- Job: ties the two side plates of a small bench press together at the bottom and holds a foot plate under each end.
- Side plates: inner faces 87 mm to each side of the press's middle. One M5 screw through each enters the bar 9 mm deep, 5 mm above the plate's lower edge.
- Foot plates: 3 mm thick, flat against the bar's underside and the side plates' lower edges. M4 screws from below, 49 and 64 mm from the middle on both sides, enter 5 mm deep.
- Worst load: 100 N up on a rubber foot outside the frame, which levers over the side plate and pulls the nearest M4 screw down with about 105 N.
- Needed: 4,000 a year, two per press.
- Dry indoor bench.

The bar needs a flat underside for the foot plates and enough metal for threads in two directions. Bright flat bar of S235, 12 x 10 mm, gives both without milling. It is sawn to 174 mm, which sets the distance between the side plates, then drilled, tapped and powder coated.

With the bar 10 mm high, the M5 end threads lie on its centre line and the underside comes level with the plates' lower edges. Each end thread is 11 mm deep for 9 mm of screw, with 2.5 mm of wall above and below.

The four M4 holes have 6.2 mm of thread for 5 mm of screw. Their drill points end 8.6 mm deep, so the top face stays closed. The innermost end of the M5 hole is 7 mm short of the nearest M4 hole. A pull of 105 N is small for an M4 thread in steel.

The part in CadQuery (millimetres):

```python
"""Base bar. The origin is the bar's centre; x runs across the press and y is up, so the underside is at y = -5."""

import cadquery as cq

SIDES = (-1, 1)
PITCH = {3: 0.5, 4: 0.7, 5: 0.8, 6: 1, 10: 1.5}
FRAME_W = 174
M5_TAP = 11
FOOT_TAP = 6.2
BASE_BAR_W = 12
BASE_BAR_H = 10
BAR_HOLES_Y = (49, 64)


def blind(d, depth):
    """A tapped hole that goes down from z = 0: the thread, then the rest of the drilled hole."""
    core, drilled = (d - PITCH[d]) / 2, depth + 2 * PITCH[d]
    return (
        cq.Workplane("XZ")
        .polyline([(0, 0), (d / 2, 0), (d / 2, -depth), (core, -depth), (core, -drilled), (0, -drilled - 0.6 * core)])
        .close()
        .revolve(360, (0, 0, 0), (0, 1, 0))
    )


bar = cq.Workplane("XY").box(FRAME_W, BASE_BAR_H, BASE_BAR_W)

end_hole = blind(5, M5_TAP)
foot_hole = blind(4, FOOT_TAP).rotate((0, 0, 0), (1, 0, 0), 90)
for s in SIDES:
    bar = bar.cut(end_hole.rotate((0, 0, 0), (0, 1, 0), s * 90).translate((s * FRAME_W / 2, 0, 0)))
    for x in BAR_HOLES_Y:
        bar = bar.cut(foot_hole.translate((s * x, -BASE_BAR_H / 2, 0)))  # for the foot plates

result = bar
```
